Between the 100 V and 10 kV windings of a transformer, an earthed layer must stop the high-voltage field from reaching the low-voltage coil. It lies on that coil, which is 78 x 60 mm outside with 9 mm corner radii and 108 mm long. The ribs of the high-voltage bobbin pass 0.65 mm off the coil. The core's flux induces 0.6 V in any turn round the limb, and an earth lead is attached at one end. It is cast in resin with the coils; the yearly quantity is 3,000.

Copper foil 0.1 mm thick, covering the coil's full 108 mm, leaves no part of it facing the high voltage. Semiconducting tape over the foil smooths its edges and brings the layer to 0.5 mm. The outside is then 79 x 61 mm with 9.5 mm corners, 0.15 mm inside the bobbin's ribs.

The foil must go all the way round without closing. A closed turn about 262 mm long and 10.8 mm² in section has 0.4 milliohm, so 0.6 V could drive over 1,000 A through it. Film in the lap keeps the turn open while the ends still overlap, and the field finds no gap.

It is wound straight onto the coil, so it needs no former or fixing of its own.

The part in CadQuery (millimetres):

```python
"""Earth screen. Between the windings: one open turn of earthed copper foil with an insulated lap, under semiconducting tape.
Drawn as a closed sleeve, the outline of foil and tape together; the foil's lap isn't drawn."""

import cadquery as cq

STACK = 60
LIMB = 42
SECONDARY_OUT = 9
EARTH_SCREEN_OUT = 9.5
SECONDARY_L = 108
inner = SECONDARY_OUT
outer = EARTH_SCREEN_OUT
length = SECONDARY_L

bore = (
    cq.Workplane("XY")
    .box(length, STACK + 2 * inner, LIMB + 2 * inner)
    .edges("|X")
    .fillet(inner)
)

layer = (
    cq.Workplane("XY")
    .box(length, STACK + 2 * outer, LIMB + 2 * outer)
    .edges("|X")
    .fillet(outer)
    .cut(bore)
)

result = layer
```
